This ring closes the lower end of a crimping head and carries four jaws that rock on it by 10° at every stroke, with 1,319 N pulling down on them together. Heights count up from the end face of the aluminium sleeve it screws into: the sleeve is 48 mm outside, threaded M44 x 1 to 7.5 mm, and has a true bore of 42.5 mm from 9 to 12 mm. The jaws' beads, 39.46 mm across and 4 high with 0.3 mm chamfers, rest at 7 mm, and below that the shut jaws measure 35.5 mm; the ring must come off for cleaning and return to the same centre, and 500 are made a year.

The jaws rub on their seat at every vial, so the seat must be hard and true. I turn the ring from 420 stainless, harden it, and grind seat and rim in one holding so that they share a centre.

A thread doesn't centre well enough. Above the M44 x 1 thread the ring therefore carries a plain rim of 42.46 mm that enters the sleeve's true bore with 0.04 mm of play. Inside the rim is the seat, 39.5 mm wide and 4.5 deep, with its ledge at 7 mm. The bore below is 36.5 mm and clears the jaws by 0.5 mm. The beads overlap the ledge by about 1.5 mm; less the chamfer that is some 140 mm², so 1,319 N makes 9 MPa once the jaws are shut and lie flat. While tilted, each jaw touches the ledge only at its two ends, which puts up to 165 N on each of eight small spots. Steel hardened to 50 HRC yields at about 1,500 MPa and needs some 0.1 mm² to carry that, so the spots bed in a little; look at them for wear whenever the ring is off for cleaning.

A 4 mm flange of the sleeve's own 48 mm diameter stops against its end. Two blind 3 mm holes underneath take a pin spanner.

The model, in CadQuery:

```python
"""Nose ring."""

import cadquery as cq

NOSE_THREAD = (44, 1)
RUN = 0.04  # running clearance, taken off the rim
SLEEVE_D = 48
NOSE_T = 4
NOSE_SPIGOT = 7
NOSE_BORE = 36.5
RIM_D, RIM_L = 42.5, 4.5  # the nose ring's hard rim, round the jaws' beads and centred in the sleeve
SPANNER_D, SPANNER_DEPTH, SPANNER_R = 3, 2.5, 41 / 2  # pin spanner holes under the nose ring
BEAD_D = 39.5
SPANNER_HOLES = [(s * SPANNER_R, 0, -NOSE_T) for s in (-1, 1)]


def turned(section):
    """Revolves a section of (diameter, z) corners about z."""
    points = [(d / 2, z) for d, z in section]
    return cq.Workplane("XZ").polyline(points).close().revolve(360, (0, 0, 0), (0, 1, 0))


def pointed(d, depth):
    """Cutter for a blind hole, upwards from the origin, that ends in the drill's point."""
    return turned([(0, 0), (d, 0), (d, depth), (0, depth + 0.3 * d)])


def stud(size, z, length):
    """Section of an outside thread on a shoulder: relief, crest and chamfer."""
    d, pitch = size
    root = d - 1.4 * pitch
    return [(root, z), (root, z + 2 * pitch), (d, z + 2 * pitch), (d, z + length - 0.7 * pitch), (root, z + length)]


def barrel(d, z0, z1, edge=0.5):
    """Section of a diameter chamfered at both ends."""
    return [(d - 2 * edge, z0), (d, z0 + edge), (d, z1 - edge), (d - 2 * edge, z1)]


NOSE_TOP = NOSE_SPIGOT + RIM_L
NOSE_OUT = [*barrel(SLEEVE_D, -NOSE_T, 0, 0.3), *stud(NOSE_THREAD, 0, NOSE_SPIGOT), (RIM_D - RUN, NOSE_SPIGOT), (RIM_D - RUN, NOSE_TOP)]

ring = turned([(NOSE_BORE, -NOSE_T), *NOSE_OUT, (NOSE_BORE, NOSE_TOP)])
ring = ring.cut(cq.Workplane("XY", origin=(0, 0, NOSE_TOP)).circle(BEAD_D / 2).extrude(-RIM_L))
for place in SPANNER_HOLES:
    ring = ring.cut(pointed(SPANNER_D, SPANNER_DEPTH).translate(place))

result = ring
```
